Between the last current-carrying plate of an electrolyser stack and its earthed steel end plate, a layer must keep stray current out of the end plate and seal the ways through both. The current plate is a disc Ø1,840 with a busbar lug, which reaches 1,020 sideways and 1,059 down from the stack's axis, in front of the end plate's leg. The lug passes between two tie rods Ø48, one 515 sideways and 892 down, the other 1,030 sideways and level with the axis. The current plate is the stack's negative pole, and is earthed like the end plate. Two froth ports, Ø130, lie 170 to each side and 795 up. Lye enters through a Ø79 bore 825 below the axis, and must spread to two ducts 50 to each side of it. Springs clamp the stack with 930 kN, and up to 1.75 MN when hot, mostly on a rim of 0.57 m². Lye and gas are at 80 °C. The gas is at 0.1 bar, and the lye at the foot, 2.3 m under its surface, at nearly 0.4 bar. Make 20 a year.

One sheet has to insulate, seal and stand hot lye. EPDM does all three, so no separate gaskets are needed. The lye in the openings still joins the two plates across the sheet's 10, which is harmless only because both are earthed: this sheet wouldn't isolate a live pole. The rim presses it with 1.6 MPa, and with 3.1 MPa at the hot limit.

The piece is cut from sheet 10 thick, which needs no mould at 20 a year. Its outline follows the current plate, lug included, so the lug can't touch the leg behind it.

The two froth holes are Ø130, like the ports. At the foot, a slot 180 × 80 takes the place of a round hole: lye from the single bore spreads sideways in it towards both ducts. At least 40 of rubber remains between each opening and the disc's edge, as a sealing land.

The part in build123d (millimetres):

```python
"""Ported insulator."""

from build123d import *

Z = Vector(0, 0, 1)
STACK_PLINTH = (1310, 14020, 5230, 7970, 640)  # x0, x1, y0, y1, top
FRAME_D = 1840
LYE_DUCT_W, LYE_DUCT_SIDE, LYE_DUCT_DROP = 80, 50, 825
GAS_PORT_SIDE = 170
AXIS_Z = 1815
INSULATOR_T = 10
SILL_T = 40
SILL_Z = STACK_PLINTH[4]
SILL_TOP = SILL_Z + SILL_T
FROTH_PORT_D = 130
FROTH_PORT_RISE = 795
BAR_W = 120
BAR_Z = SILL_TOP + 76 + 60
BAR_START = 760
LUG_FOOT = BAR_Z - BAR_W / 2 - AXIS_Z
TERMINAL_LUG = [(540, -720), (600, LUG_FOOT), (BAR_START + 140, LUG_FOOT), (1020, -800), (1020, -400), (880, -200)]  # between two tie rods
ON_BASE = (Align.CENTER, Align.CENTER, Align.MIN)


def at(origin, z=Z, x=None):
    """The place of a piece whose own z and x axes point along z and x."""
    return Plane(origin=origin, x_dir=x, z_dir=z).location


def boss(start, way, length, d, mode=Mode.ADD):
    with Locations(at(start, way)):
        Cylinder(d / 2, length, align=ON_BASE, mode=mode)


def bore(start, way, length, d):
    boss(start, way, length, d, Mode.SUBTRACT)


def drill(holes, z, depth):
    """Upright holes (x, y, d) from z upward."""
    for x, y, d in holes:
        bore((x, y, z), Z, depth, d)


def stack_ports(lye_d):
    return [(s * GAS_PORT_SIDE, FROTH_PORT_RISE, FROTH_PORT_D) for s in (-1, 1)] + [(0, -LYE_DUCT_DROP, lye_d)]


def terminal_outline(grow=0):
    """A disc with the busbar's lug, which fans the current out into it."""
    with BuildSketch() as sketch:
        Polygon(*TERMINAL_LUG, align=None)
        if grow:
            offset(amount=grow)
        Circle(FRAME_D / 2 + grow)
    return sketch.sketch


thickness = INSULATOR_T
ported = True

outline = terminal_outline()
with BuildPart() as part:
    with BuildSketch():
        add(outline)
        if ported:
            with Locations((0, -LYE_DUCT_DROP)):
                SlotCenterToCenter(2 * LYE_DUCT_SIDE, LYE_DUCT_W, mode=Mode.SUBTRACT)
    extrude(amount=thickness)
    if ported:
        drill(stack_ports(LYE_DUCT_W)[:2], 0, thickness)

result = part.part
```
